A welding torch hangs from a robot's tool face by a two-piece bracket. This is the piece at the robot. Datum: the tool axis at the insulating disc's front face; x forward, z up, y to the left.

- Disc: 50 mm across, with a spigot 24.9 mm across and 3 mm high. It has a blind hole, 6 mm deep, for a 6 mm dowel at y 20, z 0.
- Four M6 x 40 screws on a 40 mm circle, at 45° to y and z, pass through insulating bushes: 8 mm body 19 mm long, 12 mm flange 1.5 mm thick. They cross the 11 mm disc and need 8 mm of thread beyond it.
- No metal path may bridge the disc.
- The second piece lies against the plane y = 0, on the −y side. It has an M8 thread at x 33, z −52, an M6 thread at x 57, z −48, and a 5 mm dowel at x 15, z −48.
- The welding wire ends on the tool axis, at x 392.
- Bending: 12 N m at most.
- Spatter and heat from the arc.
- 400 a year.

A round hub with a tongue and an ear hanging off one side would waste most of a block, so it is cast in A356 and milled at its seats.

The screws fix the hub's thickness. Of their 40 mm, 8 go into the thread, 11 through the disc and 1.5 through the bush's flange, which leaves 19.5 mm of metal under it. With a 5.5 mm counterbore the hub is 25 mm thick. At 67 mm across it leaves metal outside the counterbores.

The bush holes are 8.5 mm, so only insulation touches the screws. The dowel's hole is blind, 8 mm deep.

Below the hub, a tongue 15 × 24 mm in section ends at the lap plane. The 12 N m bends it to 12,000 / 900 = 13 MPa. A 12 mm ear reaches forward from it and carries both screws. The screws only clamp; two 5 mm dowels set the angle. The one at x 15 can't do so alone: the M6 has 0.3 mm of play all round in its hole, 42 mm from that dowel, so the torch could be locked 0.4° off either way. That is 2.7 mm at the wire's end, 380 mm from the dowel. The second dowel is at x 46, z −50, 31 mm from the first, so 0.02 mm of play between the two moves the wire's end by only 0.25 mm. The second piece's designer is asked for this dowel, 5 × 16 mm and pressed in 8 mm deep. Its other 8 mm sits in a reamed hole through the ear.

The part in CadQuery (millimetres):

```python
"""Torch bracket.

The origin is on the tool axis, 108 behind the disc's front face. x runs backward and y to the right:
the brief's (x, y, z) is (-108 - x, -y, z) here.
"""

from math import radians, tan
import cadquery as cq

FLANGE_REACH = 97
DRAFT = 1.5  # on the castings' sides
LEAD_IN = 0.5
CLEAR = {6: 6.6, 8: 9}


def drafted(profile, half):
    """An outline drawn to both sides of a parting plane, with draft."""
    return profile.extrude(half, taper=DRAFT).mirror("XZ", union=True)


TOOL_PILOT = 25
DISC_THICK, BRACKET_HUB, BRACKET_THICK = 11, 67, 25
BRACKET_SUNK, BUSH_FLANGE = 4, 1.5
BRACKET_FACE = FLANGE_REACH + DISC_THICK
KNUCKLE_HALF, EAR_THICK = 24, 12
TONGUE_FRONT, TONGUE_REAR, LAP_TOP, LAP_END, LAP_GAP = -131, -116, -34, -68, 1
LAP_PIVOT, LAP_LOCK, LAP_PIN, EAR_PIN = (-141, -52), (-165, -48), (-123, -48), (-154, -50)  # the two pins set the torch's angle
EAR_CHIN = (-163, -62)

stock, end = 2.5, LAP_END + LAP_GAP

# tongue
flank = [(30, -7.5), (34, -8), (28.5, LAP_TOP + 1.5)]
tongue = drafted(
    cq.Workplane("XZ")
    .polyline([(TONGUE_FRONT, 0), (TONGUE_FRONT, end), (TONGUE_REAR + 1.5, end), (TONGUE_REAR, -45), (TONGUE_REAR, 0)])
    .close(),
    BRACKET_HUB / 2 + 2,
).intersect(
    cq.Workplane("YZ", origin=(-140, 0, 0))
    .polyline(
        [(0, -1), *flank, (stock, LAP_TOP + 0.3), (stock, -80), (-KNUCKLE_HALF, -80), (-KNUCKLE_HALF, LAP_TOP + 1)]
        + [(-y, z) for y, z in flank[::-1]]
    )
    .close()
    .extrude(40)
)

# ear
ear_side = cq.Sketch().polygon(
    [(-125, -38), (-147, -28), (-169, -54), EAR_CHIN, (-152, end + 0.5), (-125, end + 0.5), (-125, -38)]
)
for (x, z), r in [((-147, -28), 7), ((-169, -54), 2), (EAR_CHIN, 6), ((-152, end + 0.5), 6)]:
    ear_side = ear_side.reset().vertices(cq.selectors.NearestToPointSelector((x, z, 0))).fillet(r)
ear_side = ear_side.reset()

ear = (
    drafted(cq.Workplane("XZ").placeSketch(ear_side), EAR_THICK + 2)
    .union(drafted(cq.Workplane("XZ").center(*LAP_LOCK).circle(7.5), EAR_THICK + 1.5))
    .cut(cq.Workplane("XZ", origin=(-150, stock, -50)).rect(80, 80).extrude(-20))
)

# hub, with the tongue and the ear
bracket = (
    drafted(
        cq.Workplane("XZ").center(-BRACKET_FACE + (3 - BRACKET_THICK) / 2, 0).rect(BRACKET_THICK + 3, 80),
        40,
    )
    .intersect(
        cq.Workplane("YZ", origin=(-BRACKET_FACE - BRACKET_THICK - 1, 0, 0))
        .circle(BRACKET_HUB / 2)
        .extrude(BRACKET_THICK + 6)
    )
    .union(tongue)
    .union(ear)
)

# flange face
bracket = bracket.cut(
    cq.Workplane("XY").box(5, 76, 72, centered=(False, True, True)).translate((-BRACKET_FACE, 0, 0))
)

# pilot
r = TOOL_PILOT / 2
pilot = (
    cq.Workplane("XY", origin=(-BRACKET_FACE, 0, 0))
    .polyline([(0, 0), (0, r + LEAD_IN), (-LEAD_IN, r), (-4, r), (-4, 0)])
    .close()
    .revolve(360, (0, 0, 0), (1, 0, 0))
)

# dowel
dowel = (
    cq.Workplane("XY", origin=(-BRACKET_FACE, -20, 0))
    .polyline([(0, 0), (0, 3), (-8, 3), (-8, 2.9), (-9, 2.9), (-9 - 2.9 / tan(radians(70)), 0)])
    .close()
    .revolve(360, (0, 0, 0), (1, 0, 0))
)
bracket = bracket.cut(pilot).cut(dowel)

# bushes
bracket = (
    bracket.copyWorkplane(cq.Workplane("ZY", origin=(-BRACKET_FACE - BRACKET_THICK, 0, 0)))
    .polarArray(20, 45, 360, 4)
    .cboreHole(8.5, 13, BRACKET_SUNK + BUSH_FLANGE)
)

# lap face; ear, top; ear
lap_face = cq.Workplane("XY").box(80, 4, 44, centered=False).translate((-184, 0, -78))
ear_top = cq.Workplane("XY").box(49.5, 4, 30, centered=False).translate((-184, 0, -50))
ear_face = (
    cq.Workplane("XY")
    .box(TONGUE_FRONT - 1.5 + 184, 3, 54, centered=False)
    .edges("|Y")
    .fillet(7)
    .translate((-184, -EAR_THICK - 3, -78))
)
bracket = bracket.cut(lap_face).cut(ear_top).cut(ear_face)

# pivot screw, lock screw and the two dowels
result = (
    bracket.copyWorkplane(cq.Workplane("XZ", origin=(0, -KNUCKLE_HALF, 0)))
    .pushPoints([LAP_PIVOT])
    .hole(CLEAR[8])
    .pushPoints([LAP_LOCK])
    .hole(CLEAR[6])
    .pushPoints([LAP_PIN, EAR_PIN])
    .hole(5)
)
```
